We need the central tie that holds a breather's gel chamber together. It also decides how hard two gaskets are squeezed, whatever torque the assembler uses.

The chamber is a 91 mm tube between two gasket flanges, each 3.5 mm thick and to be squeezed 15 to 25%. Take the lower gasket's seat as datum.

- Top: the upper cap's hub, 12 mm across, ends 6 mm below the upper gasket's seat. It is tapped M6 through 11 mm, with a relief in the first 1.5 mm. A 0.5 mm screen with a 6.4 mm bore is clamped under it. Up to 3 mm may project above the hub.
- Bottom: a second such screen lies just under the datum. Below it come 6 mm of aluminium hub with a 6.6 mm hole, washers of 1.6 and 1.6 mm, and a 5.2 mm M6 nut.

Torque is 5 Nm at the top and 3 Nm at the nut. It stands in dry gel, with damp air at its lower end. Quantity: 20,000 a year.

Two fixed shoulders do what the brief asks: the caps stop on metal, and the squeeze follows from length alone. I choose 0.75 mm a gasket, or 21%. The seats are then 91 + 2 × 2.75 = 96.5 mm apart, and less 6 mm of hub and 0.5 mm of screen the shoulders stand 90 mm apart.

Cold heading suits this, since closed dies set that length on every piece. The steel is C10C, zinc plated against the damp air, with rolled threads.

The body is 9 mm across, which gives the lower shoulder a ring to bear on around the 6.6 mm hole. At the top a hexagon of 10 mm across flats is both shoulder and spanner grip. Its corners are trimmed to 11 mm, inside the 12 mm hub.

The upper end is 12 mm long and projects 0.5 mm. The lower end is 17 mm, 2.1 mm past the nut. Threads stop 1.5 mm short of the shoulders. At 5 Nm the pull is about 4.2 kN, or 207 MPa in an M6 thread.

The model, in CadQuery:

```python
"""Stud. Its lower shoulder is on z = 0."""

import math

import cadquery as cq

CAP_FLOOR = 3
TOP_HUB_DROP = 6
GROOVE_H = 1
TUBE_L = 91
GASKET_T = 3.5
SQUEEZE = 0.75
SCREEN_T = 0.5
STUD_D = 6
STUD_BLANK = 5.35
STUD_BODY_D = 9
STUD_CORNERS = 11
STUD_UPPER, STUD_LOWER, STUD_RUNOUT = 12, 17, 1.5  # the threaded ends
NUT_AF, NUT_H = 10, 5.2
CUP_H = 37.5
CUP_Z = 3
BOTTOM_Z = CUP_Z + CUP_H - GROOVE_H
FLOOR_Z = BOTTOM_Z + CAP_FLOOR
CHAMBER_H = TUBE_L + 2 * (GASKET_T - SQUEEZE)
ROOF_Z = FLOOR_Z + CHAMBER_H
UPPER_SCREEN_Z = ROOF_Z - TOP_HUB_DROP - SCREEN_T
STUD_L = UPPER_SCREEN_Z - FLOOR_Z

nut_plane = cq.Workplane("XY", origin=(0, 0, STUD_L - NUT_H))
nut = (
    nut_plane.polygon(6, NUT_AF / math.cos(math.pi / 6))
    .extrude(NUT_H)
    .intersect(nut_plane.circle(STUD_CORNERS / 2).extrude(NUT_H))
)

stud = cq.Workplane("XY").circle(STUD_BODY_D / 2).extrude(STUD_L).union(nut)
for shoulder, length in ((">Z", STUD_UPPER), ("<Z", STUD_LOWER)):
    stud = (
        stud.faces(shoulder).workplane()
        .circle(STUD_BLANK / 2).extrude(STUD_RUNOUT)
        .faces(shoulder).workplane()
        .circle(STUD_D / 2).extrude(length - STUD_RUNOUT)
    )

result = stud
```
